Close the open tube ends on a welding fixture. The tubes are 120 mm square with a 5 mm wall, in mild steel. One long beam is open at both ends; two arms are open at one end each, their other ends being welded against the beam. That makes four ends in a cell and 80 a year.

The fixture turns, and tilts through 90 degrees, in a cabin full of metal powder and spatter, which should not collect inside the tubes. The closures go on after the frame is welded together. Nothing may stand out past the tube's sides, because other pieces lie flat on them. The closures carry no load.

Each end gets a flat square of S235, laser cut and 8 mm thick, laid against the tube's end. I make it 118 mm across, 1 mm inside the tube on every side. This leaves a small step for the weld bead and keeps the plate within the tube's faces even if it is set slightly off. The step does not hold the whole bead: one with 3 mm legs reaches about 2 mm past the tube's sides. It must be ground flush with them before other pieces are laid on; what is left has only to close the joint, as the plate carries no load. The corners have a 5 mm radius, near that of the tube.

A tube welded shut all round traps air, which expands with the heat and blows through the last of the bead. An 8 mm hole lets it out. The hole sits 44 mm from the middle, close to one side, where it still opens fully into the tube: its edge is 7 mm inside the wall. It is too small to let much powder in, and it can be plugged after painting.

The model, in CadQuery:

```python
"""Beam cap."""

import cadquery as cq

SKIN_T = 8
FIXTURE_BEAM = 120

t = SKIN_T

# Cut from sheet, underside at z = 0.
result = (
    cq.Workplane("XY")
    .rect(FIXTURE_BEAM - 2, FIXTURE_BEAM - 2)
    .extrude(t)
    .edges("|Z")
    .fillet(5)
    .cut(cq.Workplane("XY").center(0, -44).circle(8 / 2).extrude(t))
)
```
